On each side of a robotic mower this part holds a drive gearbox in the tub's wall, supports the wheel shaft and keeps water out; 40,000 are needed a year. Measured outwards from the wall's seat face and from the shaft's axis, it meets a 52 mm bore with four holes for 3.9 mm tapping screws at (±30, ±21) mm, a 42 mm gearbox on the inside with a pilot 23.8 mm across and 2 mm high and four M4 threads on a 36 mm circle at 45 degrees, a 12 x 24 x 6 mm bearing, a 12 x 22 x 7 mm shaft seal, and a wheel hub that begins 19.5 mm out. The wheel loads the shaft with 70 N at 31 mm out, and the gearbox reacts up to 9 N m, in wet grass and mud.

Nine newton metres on four screws at 36.6 mm radius is 61 N each, which a 4 mm plate of glass-filled PA6 takes easily. It is injection moulded, 74 x 66 mm, with a spigot that centres it in the wall's bore.

The bearing goes in from the gearbox side against a shoulder 8 mm deep, and the gearbox's pilot keeps it there, so no retaining ring is needed. The shaft seal sits on the shoulder's other side, in a boss that ends 18 mm out, 1.5 mm short of the wheel's hub. Core and cavity meet at the shoulder. A moulded seat has draft, so the bearing's is bored to 23.95 mm for a press fit.

A face groove 2.8 mm wide and 1.5 mm deep takes a 2 mm O-ring against the wall. The M4 screws pass through to the dry side, so each has a 7.2 mm seat for a bonded seal. Those seats limit the boss to about 28.5 mm across.

CAD program (OpenSCAD, mm):

```openscad
// Motor flange. Carries the gearbox, the wheel's bearing 6901 and its seal 12 x 22 x 7.

$fn = 180;
eps = 0.01;

WALL = 3;
INNER_R = WALL / 2;

BIG_CLEAR = 4.4;
M4_CLEAR = 4.3;

FLANGE_SCREWS = [for (x = [-30, 30], y = [-21, 21]) [x, y]];
FLANGE_BORE = 52;
GEARBOX_PCD = 36;
FLANGE_T = 4;
BEARING_SEAT = 23.95;
SEAT_DEPTH = 8;
DRAFT = 1;

BOSS_D = 28;
BOSS_TOP = 18;

seat = BEARING_SEAT;
r = FLANGE_BORE / 2;

// Points of an arc about c, from angle a to angle b.
function arc(c, radius, a, b, n = 24) =
    [for (k = [0 : n]) let (t = a + (b - a) * k / n) c + radius * [cos(t), sin(t)]];

// An oblong block, length x width at its top, that widens by its draft towards z = 0.
module pad(length, width, height, radius) {
    hull()
        for (x = [-1, 1], y = [-1, 1])
            translate([x * (length / 2 - radius), y * (width / 2 - radius), 0])
                cylinder(h = height, r1 = radius + height * tan(DRAFT), r2 = radius);
}

module around(count, start = 0) {
    for (k = [0 : count - 1])
        rotate(start + 360 * k / count) children();
}

// The drafted boss, with a fillet at its foot on the flange.
module boss() {
    z = FLANGE_T + INNER_R;
    c = [BOSS_D / 2 + (BOSS_TOP - z) * tan(DRAFT) + INNER_R / cos(DRAFT), z];
    rotate_extrude()
        polygon(concat(
            [[0, 1], [c.x, 1]],
            arc(c, INNER_R, 270, 180 + DRAFT),
            [[BOSS_D / 2, BOSS_TOP], [0, BOSS_TOP]]
        ));
}

// The ring under the flange, with a fillet along its inside.
module spigot() {
    lean = atan(0.2 / 7);
    c = [r - 3 + (1 + INNER_R) * tan(lean) - INNER_R / cos(lean), -INNER_R];
    rotate_extrude()
        polygon(concat(
            [[c.x, 1]],
            arc(c, INNER_R, 90, lean),
            [[r - 2.8, -6], [r - 0.8, -6], [r - 0.25, -5], [r - 0.15, 1]]
        ));
}

module bearing_bore() {
    rotate_extrude()
        polygon([
            [0, -1], [12.5, -1], [12.5, 0], [seat / 2, 12.5 - seat / 2],
            [seat / 2, SEAT_DEPTH], [10.5, SEAT_DEPTH], [10.5, 10], [11, 10],
            [11, 17.3], [11.4, 18], [11.4, 19], [0, 19]
        ]);
}

module groove() {
    rotate_extrude()
        hull() {
            translate([r + 0.8, -1]) square([2.8, 1]);
            for (x = [r + 1.2, r + 3.2])
                translate([x, 1.1]) circle(0.4, $fn = 32);
        }
}

module hole(x, y, z0, z1, d) {
    translate([x, y, z0]) cylinder(h = z1 - z0, d = d);
}

difference() {
    union() {
        pad(74, 66, FLANGE_T, 12);
        spigot();
        difference() {
            boss();
            // seats of the bonded seals
            around(4, 45)
                translate([GEARBOX_PCD / 2, 0, FLANGE_T - eps])
                    cylinder(h = 3 + eps, r1 = 7.2 / 2, r2 = 7.2 / 2 + 3 * tan(DRAFT));
        }
    }
    bearing_bore();
    groove();
    for (p = FLANGE_SCREWS) hole(p.x, p.y, -1, 5, BIG_CLEAR);
    around(4, 45) hole(GEARBOX_PCD / 2, 0, -1, 5, M4_CLEAR);
}
```
